A battery pack shows its charge by four lamps and is switched by a push button. This part brings light and push through the pack's front wall.

Datum: the wall's inner face, on the pack's centre line; y across, depth counted inward.
- Wall: 2 mm thick, with four upright slots of 1.8 x 6.4 at y -23.5, -14, -4.5 and 5, and a 14.4 mm hole at y 24.
- The lamps sit on a circuit board behind the slots.
- A small switch faces the hole's centre, its tip 1.6 mm deep.
- Nothing may stand out beyond the wall's front.
- The button must move freely, return by itself and not touch the switch at rest.
- Gloved hands, -10 to 40 °C.
- 12,000 a year, fitted from inside.

Lamps and button lie side by side, so one moulding can do both jobs and save a spring and a second part. Polycarbonate passes the light and stands repeated bending.

A plate 1.2 mm thick lies against the wall's inside, where it is glued. Four bars of 1.5 x 6 mm rise from it and end flush with the front. The button is a 14 mm disc, 0.1 mm below the front, so that it does not stand out.

The disc hangs on an arm 4 mm wide and 1.1 mm thick, with 9 mm free. The arm stands 0.1 mm off the wall, so that it does not rub. At rest the button's back is 0.4 mm from the switch. Closing that gap takes about 0.3 N and stresses the arm to only 6 or 7 MPa, so it springs back every time.

All features rise from one flat back, so a simple two-part mould makes it.

CAD program (build123d, mm):

```python
"""Pack fascia. Four light bars, and the button on a thin arm, 0.4 over the board's switch.
x runs outward, and the wall's inner face lies at x = 194."""

import math
from build123d import *

PACK_FACE = 196
CAP_WALL = 2
LIGHT_YS = (-23.5, -14, -4.5, 5)
BUTTON_Y = 24
BUTTON_D = 14
FASCIA_THICK = 1.2
END = Plane.YZ
ADD = Mode.ADD


def outline(*corners):
    """A flat face through corners (x, y) or (x, y, radius)."""
    points, count, bends = [Vector(c[0], c[1]) for c in corners], len(corners), []
    ways = [((points[k - 1] - p).normalized(), (points[(k + 1) % count] - p).normalized()) for k, p in enumerate(points)]
    halves = [math.radians(back.get_angle(on)) / 2 for back, on in ways]
    legs = [c[2] / math.tan(half) if len(c) > 2 else 0 for c, half in zip(corners, halves)]
    for k, (here, (back, on), half) in enumerate(zip(points, ways, halves)):
        if not legs[k]:
            bends.append((here,))
            continue
        leg = legs[k] * min(1, *((points[j] - here).length / (legs[j] + legs[k]) for j in (k - 1, (k + 1) % count)))  # two radii share a short side
        crest = here + (back + on).normalized() * (leg * (1 - math.sin(half)) / math.cos(half))
        bends.append((here + back * leg, crest, here + on * leg))
    edges = []
    for bend, following in zip(bends, bends[1:] + bends[:1]):
        if len(bend) == 3:
            edges.append(Edge.make_three_point_arc(*bend))
        if (bend[-1] - following[0]).length > 1e-6:
            edges.append(Edge.make_line(bend[-1], following[0]))
    face = Face(Wire(edges))
    return face if face.normal_at().Z > 0 else outline(*corners[::-1])


def oblong(x0, x1, y0, y1, radius=0):
    return outline((x0, y0, radius), (x1, y0, radius), (x1, y1, radius), (x0, y1, radius))


def prism(face, plane, start, end, draft=0, mode=ADD):
    """Extrudes a sketch between two heights over a plane; with draft it narrows toward the end."""
    depth = Vector(0, 0, abs(end - start))
    solid = Solid.extrude_taper(face, depth, draft) if draft else Solid.extrude(face, depth)
    return add((plane.offset(start).location * (solid if end > start else solid.mirror(Plane.XY))), mode=mode)


def rod(d, start, end, tip=None, mode=ADD):
    """A cylinder between two points, or a cone that ends at the diameter tip."""
    way = Vector(end) - Vector(start)
    plane = Plane(start, z_dir=way)
    return add(Solid.make_cone(d / 2, tip / 2, way.length, plane) if tip else Solid.make_cylinder(d / 2, way.length, plane), mode=mode)


inside = PACK_FACE - CAP_WALL
with BuildPart() as p:
    prism(oblong(LIGHT_YS[0] - 3, LIGHT_YS[-1] + 3, -5, 5, 1), END, inside - FASCIA_THICK, inside)
    prism(oblong(LIGHT_YS[-1], BUTTON_Y, -2, 2), END, inside - FASCIA_THICK, inside - 0.1)
    for y in LIGHT_YS:
        prism(oblong(y - 0.75, y + 0.75, -3, 3, 0.75), END, inside, PACK_FACE)
    rod(BUTTON_D, (inside - FASCIA_THICK, BUTTON_Y, 0), (PACK_FACE - 0.1, BUTTON_Y, 0))

result = p.part
```
